Background: a robot picks up heavy pallets with a chuck, which pulls each pallet's adapter against four small seats in its upright aluminium face. This part is one seat.

Requirements:
- It fits a 15 mm round hole, 4.5 mm deep, in the aluminium body.
- Its top stands 0.5 mm above the body, and all four tops must be level.
- An anodised aluminium adapter lands on it, up to 300,000 times.
- Peak load is 15 kN, square onto its top.
- An air duct opens under the middle of the hole. The air must blow chips off the seat before the adapter lands.
- Coolant is always present, and the part must not work loose.
- 1,200 are needed a year.

Repeated landings in coolant call for a hard stainless face, so the pad is turned from 420 bar, hardened and ground. The four of a chuck are ground as a set, each to suit the depth of its own hole, so that their tops come level; this is cheaper than holding every hole's depth to the same tolerance.

It is a plain disc 5 mm thick, which gives the 0.5 mm stand-off. The diameter is 15.04 mm for a press fit, with a 0.5 mm lead-in at the foot. The top edge is broken by only 0.3 mm, to keep the bearing face wide. At the peak that face sees 15,000 N / 163 mm² = 92 MPa, which the aluminium adapter can bear.

A 1 mm hole through the middle turns the duct's air into a jet, right where the chips would be trapped.

The part in build123d (millimetres):

```python
"""Pad."""

from build123d import *

LEAD_IN = 0.5
EDGE = 0.3
PAD_D = 15
PAD_T = 5
PAD_JET_D = 1
PRESS = 0.04


def half_section(points):
    """A turned piece's half section from (radius, height) points."""
    with BuildSketch(Plane.XZ) as sketch:
        with BuildLine():
            Polyline(points, close=True)
        make_face()
    return sketch.sketch


def pad_outside():
    r = (PAD_D + PRESS) / 2
    return [(r - LEAD_IN, 0), (r, LEAD_IN), (r, PAD_T - EDGE), (r - EDGE, PAD_T)]


with BuildPart() as pad:
    revolve(half_section([(0, 0), *pad_outside(), (0, PAD_T)]), Axis.Z)
    Hole(PAD_JET_D / 2)

result = pad.part
```
